- Front and roof of an enclosure for a wire spool and a water cooler, on a robot's carriage.
- Datum: middle of the enclosure on the deck; x across, y to the rear.
- Two sheet sides have their outer faces at x = ±141.5. Each has a 24 mm lip that faces forward at y = -218, and ends 4.4 mm below the roof's top, which is at z = 570.
- The side at x = 141.5 is cut away from z = 374 up to its top edge, between y = -84 and y = 120.
- A removable back panel has its outer face at y = 220 and its top edge at z = 567.6.
- A rubber grommet for a 24 mm hole sits in the front at x = -86, z = 514.
- Two hands lift the enclosure with the spool in it, about 29 kg, over the deck.
- Spatter falls on it. 150 a year.

Front and roof are one sheet with a single bend, so no seam lies on the upper front edge, where spatter and dust land. It is 1.9 mm DC01, laser-cut and bent with a 2.5 mm inner radius. The bend is only 283 mm long.

The sheet is as wide as the sides are apart, so its edges come flush with them, and it is welded against their front lips. The roof runs back to y = 220. It thus covers the top edge of the back panel and leaves it 0.5 mm of play to come out.

For lifting, the roof has two slots of 100 by 30 mm, 260 mm apart from front to rear. Each takes four fingers, though it also lets in some spatter. Cut edges are broken by 0.3 mm before coating, which matters most in these slots.

The sheet alone does not carry this lift. The sides end 2.5 mm below the roof, so only the front bend would hold it. The slots lie 240 mm behind the front on average, and 29 kg on them would bring 68 N m to the bend: 400 MPa in a section of 283 by 1.9 mm, where DC01 yields at 280 MPa at most.

So a flat bar of S235 steel, 20 by 6 mm and 278 mm long, is welded under the roof in front of the front slot, and another behind the rear one. At each end of a bar, the 2.5 mm gap above the side is filled with weld from outside, over the bar's 20 mm, which ties roof and bar to the side. Half the lift, 142 N in the middle of a bar, brings 10 N m to it: 84 MPa, where S235 yields at 235 MPa. Short brackets at the sides would leave this to the roof: up to 300 MPa in the 55 mm strip behind the rear slot.

The bars' lower edges are rounded by 2 mm for the fingers. The spool, whose top is at z = 555, passes 7 mm below the rear bar on its way out at the back.

The model, in CadQuery:

```python
"""Tall front."""

import cadquery as cq

SHEET = 1.9
BEND_RADIUS = 2.5
EDGE_BREAK = 0.3  # on the cut edges of panels and plates that are too big to tumble, and are dressed by hand before coating

TALL_W = 283
TALL_D = 440
TALL_H = 570

TALL_EYE = (-86, 514)
BAR_W, BAR_T, BAR_LENGTH, BAR_Y = 20, 6, 278, (-137, 177)  # flat bars beside the hand holes, which hang the sides from the roof


def tall_front_blank():
    front, top = -TALL_D / 2, TALL_H
    outer = BEND_RADIUS + SHEET
    sheet = (
        cq.Workplane("YZ")
        .moveTo(TALL_D / 2, top)
        .lineTo(front + outer, top)
        .tangentArcPoint((-outer, -outer))
        .lineTo(front, 0)
        .lineTo(front + SHEET, 0)
        .lineTo(front + SHEET, top - outer)
        .tangentArcPoint((BEND_RADIUS, BEND_RADIUS))
        .lineTo(TALL_D / 2, top - SHEET)
        .close()
        .extrude(TALL_W / 2, both=True)
    )
    hand_holes = (
        cq.Workplane("XY", origin=(0, 0, TALL_H - 3))
        .pushPoints([(5, y) for y in (-110, 150)])
        .slot2D(70 + 30, 30)
        .extrude(4)
    )
    return sheet.cut(hand_holes)


def is_cut_edge(edge):
    """True for the edges of the sheet's outline and hand holes, but not for bend lines or edges across the thickness."""
    centre, outer = edge.Center(), BEND_RADIUS + SHEET
    bend_line = (
        abs(centre.x) < 1
        and centre.y < -TALL_D / 2 + outer + 0.1
        and centre.z > TALL_H - outer - 0.1
    )
    return not bend_line and abs(edge.Length() - SHEET) > 0.01


front = tall_front_blank().edges().filter(is_cut_edge).chamfer(EDGE_BREAK)

eye = (
    cq.Workplane("XZ", origin=(0, -TALL_D / 2, 0))
    .center(*TALL_EYE)
    .circle(24 / 2)
    .extrude(3, both=True)
)

# welded on, with their lower edges rounded for the fingers
bars = (
    cq.Workplane("XY", origin=(0, 0, TALL_H - SHEET - BAR_T))
    .pushPoints([(0, y) for y in BAR_Y])
    .box(BAR_LENGTH, BAR_W, BAR_T, centered=(True, True, False))
    .edges("|X and <Z")
    .fillet(2)
)

result = front.cut(eye).union(bars)
```
